Each drive unit of a mobile robot slides on two upright rods, pressed down by coil springs. This part closes the lower end of a rod and carries its spring. All sizes are from the rod's lower end face, on its axis.

- Rod: 40 mm diameter, with an M12 thread 28 mm deep in its end.
- Spring: 80 mm outside, 64 mm inside. It pushes down with 950 N, and 1160 N at the top of travel.
- A fixed sleeve surrounds the rod, 54 mm outside and 44 mm inside. It ends 15 mm above the datum at mid travel. The part must stop the slide there, at up to 8 kN.
- Room: 15 mm below the datum, because of ground clearance. A motor swings past 61 mm from the axis.
- Indoor floor dust and damp.
- 400 a year.

Both spring and stop push this part off the rod, so it is a disc held by one central M12 screw. An 84 mm diameter carries the whole 80 mm spring with 2 mm to spare, and stays 19 mm clear of the motor. Only the sleeve guides the spring, with 5 mm of play all round, so it could come to lie 3 mm over the edge. The disc must grow to 90 mm, which carries the spring there too and stays 16 mm clear of the motor.

Thickness comes from the stop. Sleeve and spring load the disc outside the screw's head, which is 27 mm wide. At the head's edge, 8 kN acting 11 mm out and 1.16 kN acting 23 mm out bend a 10 mm plate to about 80 MPa. That is a third of S235's yield, which leaves room for the thinner steel under the head.

The screw is countersunk, so nothing hangs below the disc and 5 mm of the room underneath stays free. The cone is 6.7 mm deep and leaves 3.3 mm of straight hole.

A plain disc comes straight off the laser and only needs its countersink. Zinc plating is enough for indoor damp.

The model, in OpenSCAD:

```openscad
// Spring seat, built upside down: the face on the rod's end lies at z = 0, and +z points down, toward the screw's head.

$fn = 192;

SPRING_SEAT_D = 84;
WASHER_T = 10;
SCREW = 12;
CLEAR = 13.5;
SUNK_HEAD = 2.24;
eps = 0.01;

// Through hole for an ISO 10642 screw, whose head lies below the face.
module countersink(size, clear, top) {
    head_r = SUNK_HEAD * size / 2;
    sink = head_r - clear / 2;  // 90 degree countersink

    translate([0, 0, -eps])
        cylinder(h = top + 2 * eps, d = clear);
    translate([0, 0, top - sink])
        cylinder(h = sink + eps, r1 = clear / 2, r2 = head_r + eps);
}

difference() {
    cylinder(h = WASHER_T, d = SPRING_SEAT_D);
    countersink(SCREW, CLEAR, WASHER_T);
}
```
